This shaft carries a robot's forearm drive from a toothed pulley to a strain-wave reducer, at up to 3,750 r/min and 6.1 N m, while a cable tube of 21 mm outside diameter runs right through it. Measured from its rear end, the pulley (bore 29, 3 mm key) sits at 0 to 14 mm, a 30 x 42 x 7 ball bearing at 14 to 21, and the reducer's socket (bore 35, 12 deep, 3 mm key) at 242 to 254; between 24 and 37 mm the corner of a motor's flange comes within 16.7 mm of the axis when the belt is slackened. 300 are needed a year.

The cable tube sets the size, not the torque. A 23 mm bore leaves 1 mm all round the tube, and at the thinnest plain section, 29 outside, 6.1 N m gives only about 2 MPa of shear.

C45 tube is turned against a centre, and the bearing seat is ground to a light press fit. The diameters step up from the rear, 29, 30, then a 33 mm collar, so the bearing slides on over the pulley's seat and stops at the collar. In front of the collar a neck of 29 mm runs from 23 to 45 mm, which clears the motor's flange by 2.2 mm; the full 35 mm would touch it.

Each end has a milled keyseat 10 long and 1.8 deep. The key at the pulley sees 6.1 N m / 14.5 mm = 420 N, about 50 MPa on its flank. The wall under that keyseat is only 1.2 mm, the weak spot of the part.

The part in CadQuery (millimetres):

```python
"""J4 shaft, along z. Its rear end is at z = -30, so a place measured from that end is z + 30."""

import cadquery as cq

LARGE_PRESS = 0.009
KEYS = {3: (1.8, 1.4), 5: (3, 2.3), 6: (3.5, 2.8)}  # square keys, DIN 6885: depth in the shaft and in the hub
KEY = 3
KEY_L = 10
KEY_INSET = 0.8

SW25_HUB_L, SW25_SOCKET = 22, 12
NOSE_SEAT = 234
PULLEY_FLANGE_T, PULLEY_WIDTH, PULLEY_NOSE = 2, 11, 1
J4_PLATE_T, J4_PLATE_LEDGE = 10, -6
B6806 = (30, 42, 7)
PULLEY_L = PULLEY_FLANGE_T + PULLEY_WIDTH + PULLEY_NOSE
J4_BEARING = J4_PLATE_LEDGE - J4_PLATE_T

D = 35
SEAT = 29
JOURNAL = B6806[0] + LARGE_PRESS
COLLAR = 33
BORE = 23
NECK = (29, -7, 15)  # root diameter, from, to; the neck clears the motor's flange
REAR = J4_BEARING - PULLEY_L
SHOULDER = J4_BEARING + B6806[2]
FRONT = NOSE_SEAT - SW25_HUB_L + SW25_SOCKET
LEAD = 0.4


def keyseat(d, start):
    """On a shaft's +x side; given by the shaft's diameter and the level at which the key starts."""
    depth = KEYS[KEY][0]
    return (
        cq.Workplane("YZ", origin=(d / 2 - depth, 0, start + KEY_L / 2))
        .slot2D(KEY_L, KEY, 90)
        .extrude(depth + 1)
    )


shaft = (
    cq.Workplane("XZ")
    .polyline([
        (BORE / 2, REAR),
        (SEAT / 2 - LEAD, REAR),
        (SEAT / 2, REAR + LEAD),
        (SEAT / 2, J4_BEARING),
        (JOURNAL / 2, J4_BEARING + LEAD),
        (JOURNAL / 2, SHOULDER),
        (COLLAR / 2 - LEAD, SHOULDER),
        (COLLAR / 2, SHOULDER + LEAD),
        (COLLAR / 2, NECK[1]),
        (NECK[0] / 2, NECK[1]),
        (NECK[0] / 2, NECK[2]),
        (D / 2 - LEAD, NECK[2]),
        (D / 2, NECK[2] + LEAD),
        (D / 2, FRONT - LEAD),
        (D / 2 - LEAD, FRONT),
        (BORE / 2, FRONT),
    ])
    .close()
    .revolve(360, (0, 0, 0), (0, 1, 0))
    .cut(keyseat(SEAT, REAR + KEY_INSET))  # pulley
    .cut(keyseat(D, FRONT - KEY_INSET - KEY_L))  # reducer
)

result = shaft
```
